- One layer of the iron stack, 76 mm long, that carries a servo motor's twelve coils. Enough layers for 4,000 motors a year.
- Datum: the motor's axis.
- Rotor: eight poles, 61 mm outside, up to 3500 rpm; 0.5 mm gap.
- Housing: aluminium, bore 92 H7, shrunk over the stack, near 130 °C when the motor trips. Two 4 mm pins stand in from its bottom to 44.1 mm off the axis.
- Coils: needle-wound, 35 mm² a side, behind 0.5 mm insulation on all slot walls; the needle needs a 1.5 mm lane.
- Insulating end caps: one on each tooth, with a peg 1.8 mm thick, 42 mm off the axis.
- Peak torque 19.8 N m.
- Layers must hold together as a stack before winding.

Eight poles at 3500 rpm make 233 Hz, which 0.5 mm electrical steel can bear, and 152 sheets make the 76 mm. At some 600,000 rings a year a progressive die is the only sensible tool.

Each ring is one piece, so the bore stays round without joining. Teeth are 8 mm wide. The yoke behind the slots is about 3.8 mm, roughly half a tooth, since a tooth's flux splits two ways there. The slot mouths are 2.5 mm: the needle's 1.5 mm plus insulation on both sides.

The outside is 92.15 ±0.05 mm. At nominal sizes the housing grips to about 160 °C; the loosest pair lets go near 80 °C, and the pins then carry the torque. Their keyway, 4.1 mm wide, lies behind a tooth, where the iron is deepest.

Six half-sheared studs, 2 mm across, lock each sheet to the next as it leaves the die. If all sheets had them, each stack would lock to the next one too. So the die has punches that come in at one sheet of every 152, the end sheet whose studs would stand out of the stack, and pierce six 2 mm holes in their place. The neighbouring sheet's studs, 0.25 mm high, press into these holes and end within the 0.5 mm sheet. The program builds this sheet as `end_sheet`, and the other 151 as `result`.

CAD program (CadQuery, mm):

```python
"""Stator lamination."""

import math
import cadquery as cq

SQUARE = 98.4
HALF = SQUARE / 2
TEETH = 12
SHEET_T = 0.5
STATOR_D, STATOR_BORE = 92, 62
SHRINK = 0.15  # the aluminium gives up 1.05 um a kelvin, so it grips to 160 C; the thermistors trip with the case near 130 C
TOOTH_W, SHOE_AT, YOKE_AT, SLOT_MOUTH, SLOT_R, TIP_R = 8, 32.2, 40.9, 2.5, 0.8, 0.3
PEG_AT = 42
PEG_D = 2
INTERLOCK_AT, INTERLOCK_D, INTERLOCK_H, INTERLOCKS = 37, 2, 0.25, 6  # half-sheared studs lock each sheet to the next
STATOR_PIN_D = 4
STATOR_PIN_L = 5
STATOR_PIN_PLAY = 0.1
NOTCH_AT = HALF - STATOR_PIN_L - 0.2  # floor of the stack's keyway


def lean(height, angle):
    return abs(height) * math.tan(math.radians(angle))


def turned(point, angle):
    (x, y), a = point, math.radians(angle)
    return x * math.cos(a) - y * math.sin(a), x * math.sin(a) + y * math.cos(a)


HALF_PITCH = 180 / TEETH


def outline(corners):
    """A sheet-thick cutter through corners (x, y) or (x, y, radius)."""
    body = cq.Workplane("XY").polyline([c[:2] for c in corners]).close().extrude(SHEET_T)
    for radius in sorted({c[2] for c in corners if len(c) > 2}):
        spots = [c[:2] for c in corners if c[2:] == (radius,)]
        body = (
            body.edges("|Z")
            .filter(lambda e: any(math.dist(e.Center().toTuple()[:2], s) < 1e-4 for s in spots))
            .fillet(radius)
        )
    return body


def slot_corners(inset=0.0, mouth_at=STATOR_BORE / 2 - 2):
    """One slot whose middle lies along x, inset from the iron: mouth, tip, shoe, flank and yoke, and back on the other side."""
    flank, shoe, yoke, mouth = TOOTH_W / 2 + inset, SHOE_AT + inset, YOKE_AT - inset, SLOT_MOUTH / 2 - inset
    slant = math.cos(math.radians(HALF_PITCH))
    side = [(mouth_at, -mouth), (shoe / slant - lean(mouth, HALF_PITCH), -mouth, TIP_R + inset),
            *[(*turned((x, flank), -HALF_PITCH), SLOT_R - inset) for x in (shoe, yoke)]]
    return side + [(yoke / slant, 0, SLOT_R - inset)] + [(c[0], -c[1], *c[2:]) for c in side[::-1]]


def keyway_corners():
    """The notch in the stack's bottom, which runs over the housing's pins."""
    side, outside = (STATOR_PIN_D + STATOR_PIN_PLAY) / 2, -STATOR_D / 2 - 0.5
    return [(-side, outside), (side, outside), (side, -NOTCH_AT, 0.25), (-side, -NOTCH_AT, 0.25)]


slots = cq.Workplane("XY").polarArray(0, HALF_PITCH, 360, TEETH).eachpoint(outline(slot_corners()))

flat_sheet = (
    cq.Workplane("XY")
    .circle((STATOR_D + SHRINK) / 2)
    .circle(STATOR_BORE / 2)
    .extrude(SHEET_T)
    .cut(slots)
    .cut(outline(keyway_corners()))
    .polarArray(PEG_AT, 0, 360, TEETH)
    .circle(PEG_D / 2)
    .cutThruAll()
)  # before the studs

studs = (
    cq.Workplane("XY")
    .polarArray(INTERLOCK_AT, 0, 360, INTERLOCKS)
    .circle(INTERLOCK_D / 2)
    .extrude(SHEET_T + INTERLOCK_H)
)
recesses = (
    cq.Workplane("XY")
    .polarArray(INTERLOCK_AT, 0, 360, INTERLOCKS)
    .circle(INTERLOCK_D / 2)
    .extrude(INTERLOCK_H)
)
lamination = flat_sheet.union(studs).cut(recesses)

result = lamination
```
